Between each two neighbouring foot axles of a clockwork toy, a gear passes the drive on so that both turn the same way. Levels are in mm from the body's middle plane.

- It meshes with two 11-tooth pinions, module 0.5, 20° pressure angle, profile shift +0.4. Each is 11.275 from its axis, and they are 21 apart. In one of the three places it also drives a 10-tooth pinion, shift +0.45, at 11.05. The pinions' teeth span -6.5 to -1.8.
- It is pressed on a spindle with a 2.8 body and a knurl of 2.9 from -3.2 to -1.8, against a collar face at -3.2.
- Other wheels turn beyond -3.7 and -1.1.
- The body's lower edge is 8.91 below the axis. The teeth must not show below it.
- Tooth load reaches 46 N when the winding is forced.
- The whole toy has to be light.
- Indoors, oiled; no hardening. 90,000 a year.

Centres of 11.275 mm and the 8.91 mm down to the body's edge settle the teeth. With 34 teeth and a profile shift of -0.35, the centres come out exactly and the tips reach 8.83 mm, just inside the edge.

The wheel is 1 mm thick, from -3.2 to -2.2. At 46 N the tooth root sees about 260 MPa, which half-hard DC01 strip stands without hardening. A plastic wheel this thin would not.

The blank is pierced and cut from strip, then hobbed, which gives cleaner flanks than a press leaves on teeth this small. Zinc plating keeps off rust.

The 2.8 mm bore slides over the spindle's body and is pressed on the knurl, up to the collar. Five 3.2 mm holes take out about 0.3 g of steel and leave at least 1.5 mm round each hole.

CAD program (CadQuery, mm):

```python
"""Idler wheel. Steel; it turns the next axle the same way as the last."""

from math import acos, cos, degrees, hypot, isclose, pi, radians, sin, tan
import cadquery as cq


def polar(length, angle, start=(0, 0)):
    """The point that lies length away from start, at that angle."""
    return (start[0] + length * cos(radians(angle)), start[1] + length * sin(radians(angle)))


MODULE = 0.5
PRESSURE_ANGLE = 20
BACKLASH = 0.1  # in modules, like shift and addendum; taken off each gear's teeth
# Gears: module, teeth, shift, addendum
IDLER_WHEEL = (MODULE, 34, -0.35, 1)  # stays inside the body's lower edge
TOOTH_ROOT_R = 0.15  # fillet at the foot of the teeth
IDLER_HOLES, IDLER_HOLE_D, IDLER_HOLE_CIRCLE_R = 5, 3.2, 4.6


def tip_radius(gear):
    module, teeth, shift, addendum = gear
    return module * (teeth / 2 + shift + addendum)


IDLER_LAYER = (-3.2, -2.2)
IDLER_BODY_D = 2.8


def tooth_flank(gear):
    """The root radius, and three points (radius, degrees from the tooth's middle) on the involute from its foot to the tip."""
    module, teeth, shift, _ = gear
    pressure = radians(PRESSURE_ANGLE)
    pitch_r = module * teeth / 2
    base_r, tip_r, root_r = pitch_r * cos(pressure), tip_radius(gear), pitch_r + module * (shift - 1.25)
    thickness = module * (pi / 2 + 2 * shift * tan(pressure) - BACKLASH)

    def half_angle(r):
        roll = acos(min(base_r / r, 1))
        return degrees(thickness / 2 / pitch_r + tan(pressure) - pressure - tan(roll) + roll)

    foot_r = max(base_r, root_r)
    return root_r, [(r, half_angle(r)) for r in (foot_r, (foot_r + tip_r) / 2, tip_r)]


def gear_outline(gear, workplane):
    """An involute spur gear with a tooth on +X."""
    root_r, flank = tooth_flank(gear)
    (foot_r, foot), (mid_r, mid), (tip_r, tip) = flank
    _, teeth, _, _ = gear
    step = 360 / teeth
    outline = workplane.moveTo(*polar(root_r, -foot))
    for angle in (k * step for k in range(teeth)):
        if root_r < foot_r:
            outline = outline.lineTo(*polar(foot_r, angle - foot))
        outline = (
            outline.threePointArc(polar(mid_r, angle - mid), polar(tip_r, angle - tip))
            .threePointArc(polar(tip_r, angle), polar(tip_r, angle + tip))
            .threePointArc(polar(mid_r, angle + mid), polar(foot_r, angle + foot))
        )
        if root_r < foot_r:
            outline = outline.lineTo(*polar(root_r, angle + foot))
        outline = outline.threePointArc(polar(root_r, angle + step / 2), polar(root_r, angle + step - foot))
    return outline.close()


root_r, _ = tooth_flank(IDLER_WHEEL)
wheel = (
    gear_outline(IDLER_WHEEL, cq.Workplane("XY", origin=(0, 0, IDLER_LAYER[0])))
    .extrude(IDLER_LAYER[1] - IDLER_LAYER[0])
    .edges("|Z")
    .filter(lambda e: isclose(hypot(e.Center().x, e.Center().y), root_r, abs_tol=0.001))
    .fillet(TOOTH_ROOT_R)
)
wheel = (
    wheel.faces(">Z")
    .workplane(origin=(0, 0, 0))
    .hole(IDLER_BODY_D)
    .polarArray(IDLER_HOLE_CIRCLE_R, 0, 360, IDLER_HOLES)
    .hole(IDLER_HOLE_D)
)

result = wheel
```
